- Turned by hand, up to 4 N·m, to close six springy claws on a plug's cable; must not work loose or come off when slackened.
- Datum: the rear end of the plug's handle.
- Handle: 36 x 2 male thread, reaching 17 mm forward of the datum. Just ahead of it is a plain collar, 38 mm across, its front edge 18.7 mm forward.
- Claws: heels on a 26.5 mm circle, 19.3 mm behind the datum. The thinnest cable needs them pushed in by 5 mm on the radius.
- Cable: up to 15.5 mm, leaves through the rear.
- Carries the cable's 80 N pull from the claws to the thread.
- Outdoors, wet hands. 200,000 a year.

The nut has to turn into grip: its cone narrows 6.3 mm in radius over 12 mm, so 11 mm of travel, five and a half turns, pushes the heels in by 5.8 mm where 5 mm is needed. Twelve flutes, 0.3 mm deep, give the heels a detent every 30° and keep the nut from working loose.

At the mouth, two catches reach in to 18.5 mm radius. The collar stands at 19 mm, so they stop against its front edge with over two turns of thread still engaged. Their backs slope, which lets them spring off the mould.

The barrel is 46 mm across. At that radius 4 N·m means about 170 N at the rim, hard for wet hands, so six lengthwise ribs are there to push against. The three finger recesses alone would be too shallow: their walls are 0.5 to 0.8 mm high and some 22 mm long, about 45 mm² for the three that take the push. At their 20 mm radius 4 N·m is 200 N, so over 4 MPa on the skin, several times what fingers bear. The ribs stand every 60°, one on each side of every recess, and run back almost level with the 46 mm crest. Over the rear 20 mm they stand about 3 mm high, 380 mm² in all, which brings the pressure down to about 0.5 MPa when the hand bears on all six. The cable hole is 16.2 mm.

It is injection moulded in PA6. A threaded sleeve in the mould unscrews while the flutes hold the nut still.

CAD program (FreeCAD, mm):

```python
"""Gland nut, drawn fully slackened.

It lies along X, with the cable leaving toward -X. The rear end of the handle, the brief's datum, is at x = -88.
"""

import math

import FreeCAD as App
import Part
from FreeCAD import Vector

PLAY = 0.2
BODY_R = 27.5
FLANK = [(0, 27.2), (-10, 26.4), (-21, 24.6), (-30, 22.6), (-42, 19.8), (-50, 18.2), (-58, 17.6), (-64, 17.6), (-69.3, 17.6)]
COLLAR_X, COLLAR_R = FLANK[-1][0], 19
THREAD_D = 36
THREAD_FROM = -71
TAIL = -88
THREAD_LEAD = 0.8
NUT_MOUTH, NUT_END, NUT_TRAVEL, NUT_MOUTH_R = -68, -117, 11, 20.6
BARREL = [(-73.3, 22.8), (-84, 22.1), (-96, 20.6), (-105, 18.5), (-109.5, 17)]
CREST = (-72.2, 23)
RECESS_FLOOR = [(-84, 21.6), (-96, 20), (-105, 17.7), (-114, 14.6)]
RECESS_ANGLES, RECESS_FROM = (30, 150, 270), -86
GRIP_RIBS, GRIP_R, GRIP_ROOT_R, GRIP_WIDTH, GRIP_DRAFT = 6, CREST[1] - 0.1, 14, 2.4, 0.6  # the recesses lie midway between ribs
CATCH_R, CATCH_WIDTH, CATCH_BACK = 18.5, 4.4, 0.6  # the slope of their backs lets them spring off the mould
NUT_THREAD_FROM, NUT_THREAD_TO, NUT_SHOULDER = THREAD_FROM - NUT_TRAVEL, TAIL + THREAD_LEAD - NUT_TRAVEL, TAIL - NUT_TRAVEL
CONE, CABLE_HOLE_R = ((-104, 14.7), (-116, 8.4)), 8.1
FLUTES, FLUTE_R, FLUTE_DEPTH = 12, 4, 0.3

ORIGIN, AXIS = Vector(0, 0, 0), Vector(1, 0, 0)


def outline(*runs):
    """A closed face through corners (u, v) or (u, v, fillet); a list among them is a smooth curve."""
    paths = [run if isinstance(run, list) else [run] for run in runs]
    pieces = []
    for before, path, after in zip(paths[-1:] + paths[:-1], paths, paths[1:] + paths[:1]):
        points = [Vector(p[0], p[1], 0) for p in path]
        curve = None
        if len(path) > 1:
            curve = Part.BSplineCurve()
            curve.interpolate(points)
        elif len(path[0]) == 3:
            corner, radius = points[0], path[0][2]
            back = (Vector(before[-1][0], before[-1][1], 0) - corner).normalize()
            ahead = (Vector(after[0][0], after[0][1], 0) - corner).normalize()
            half = back.getAngle(ahead) / 2
            setback = radius / math.tan(half)
            middle = corner + (back + ahead).normalize() * (radius / math.sin(half) - radius)
            points = [corner + back * setback, corner + ahead * setback]
            curve = Part.Arc(points[0], middle, points[1])
        pieces.append((curve, points[0], points[-1]))
    edges = []
    for (curve, _, end), (_, start, _) in zip(pieces, pieces[1:] + pieces[:1]):
        if curve:
            edges.append(curve.toShape())
        edges.append(Part.LineSegment(end, start).toShape())
    return Part.Face(Part.Wire(edges))


def turned(profile, seam):
    """The profile revolved about X, with the seam at an angle from Y."""
    return profile.rotated(ORIGIN, AXIS, seam).revolve(ORIGIN, AXIS, 360)


def mirrored(corners, across):
    """The corners, followed by their images with coordinate `across` reversed."""
    return corners + [tuple(-v if k == across else v for k, v in enumerate(corner)) for corner in reversed(corners)]


def finger_recess(height, grow):
    """Its plan, which flares toward the rear end of the nut."""
    end = BARREL[-1][0]
    edge = [(RECESS_FROM + grow, 6.9 + grow, 2.4), (end + 0.8 + grow / 3, 10.2 + grow, 4), (end - 1.5, 17)]
    return outline(*mirrored(edge, 1)).translated(Vector(0, 0, height))


def grip_rib():
    """A rounded rib for wet hands, from the crest to the barrel's rear end, toward which it tapers to leave the mould."""
    front, rear = CREST[0] - 0.3, BARREL[-1][0] - 1
    plan = outline(*mirrored([(front, GRIP_WIDTH / 2), (rear, GRIP_WIDTH / 2 - 0.3)], 1))
    rib = plan.translated(Vector(0, 0, GRIP_ROOT_R)).extrude(Vector(0, 0, GRIP_R - GRIP_ROOT_R))
    return rib.makeFillet(0.6, rib.Edges).rotated(Vector(front, 0, GRIP_R), Vector(0, 1, 0), -GRIP_DRAFT)


def nut_catches():
    """Two ribs, whose hooked ends snap over the handle's collar and keep the nut captive."""
    rib_r, root_r, half = COLLAR_R + 0.3, NUT_MOUTH_R + 0.3, CATCH_WIDTH / 2
    side = outline((NUT_MOUTH, root_r), (NUT_MOUTH, COLLAR_R), (NUT_MOUTH - 0.8, CATCH_R), (COLLAR_X, CATCH_R),
                   (COLLAR_X - CATCH_BACK * (rib_r - CATCH_R), rib_r), (NUT_THREAD_FROM, rib_r - 0.15), (NUT_THREAD_FROM, root_r))
    plan = outline(*mirrored([(NUT_MOUTH, half), (NUT_THREAD_FROM, half + 0.3)], 1))
    slab = plan.translated(Vector(0, 0, -BODY_R)).extrude(Vector(0, 0, 2 * BODY_R))
    return turned(side, 0).common(slab)


(barrel_from, barrel_r), (barrel_to, _) = BARREL[0], BARREL[-1]
neck_x, neck_r = RECESS_FLOOR[-1]
(cone_x, cone_r), (throat_x, _) = CONE

nut = turned(outline((NUT_MOUTH, 0), (NUT_MOUTH, barrel_r - 0.9, 0.6), CREST,
                     (barrel_from + 0.2, CREST[1]), BARREL, (barrel_to, 0)), 60)
recess = Part.makeLoft([finger_recess(*level).OuterWire for level in ((8, -2.5), (24, 0.8))], True)
for angle in RECESS_ANGLES:
    nut = nut.cut(recess.rotated(ORIGIN, AXIS, angle))
nut = nut.fuse(turned(outline((RECESS_FLOOR[0][0], 0), RECESS_FLOOR, (neck_x, neck_r - 0.7),
                              (NUT_END, neck_r - 1.1, 1.6), (NUT_END, 0)), 60))
for k in range(GRIP_RIBS):
    nut = nut.fuse(grip_rib().rotated(ORIGIN, AXIS, k * 360 / GRIP_RIBS))

# Skirt in which the handle's collar travels, thread, closing cone and cable hole
nut = nut.cut(turned(outline((NUT_MOUTH, 0), (NUT_MOUTH, NUT_MOUTH_R), (NUT_THREAD_FROM + 7, NUT_MOUTH_R - 0.1),
                             (NUT_THREAD_FROM, COLLAR_R), (NUT_THREAD_FROM, THREAD_D / 2), (NUT_THREAD_TO - PLAY, THREAD_D / 2),
                             (NUT_SHOULDER, THREAD_D / 2 - 0.6), (NUT_SHOULDER, 16.4), (cone_x, cone_r + 1.2), *CONE,
                             (throat_x, CABLE_HOLE_R), (NUT_END + 0.6, CABLE_HOLE_R), (NUT_END, CABLE_HOLE_R + 0.6), (NUT_END, 0)),
                     90))

# The cable presses the claws' heels into flutes in the cone: a detent that keeps the nut tight
flute = Part.makeLoft([Part.Wire(Part.makeCircle(FLUTE_R, Vector(x, 0, -(radius + FLUTE_DEPTH - FLUTE_R)), AXIS))
                       for x, radius in CONE], True)
for k in range(FLUTES):
    nut = nut.cut(flute.rotated(ORIGIN, AXIS, k * 360 / FLUTES))

nut = nut.fuse(nut_catches()).removeSplitter()

result = nut
Part.show(result)
```
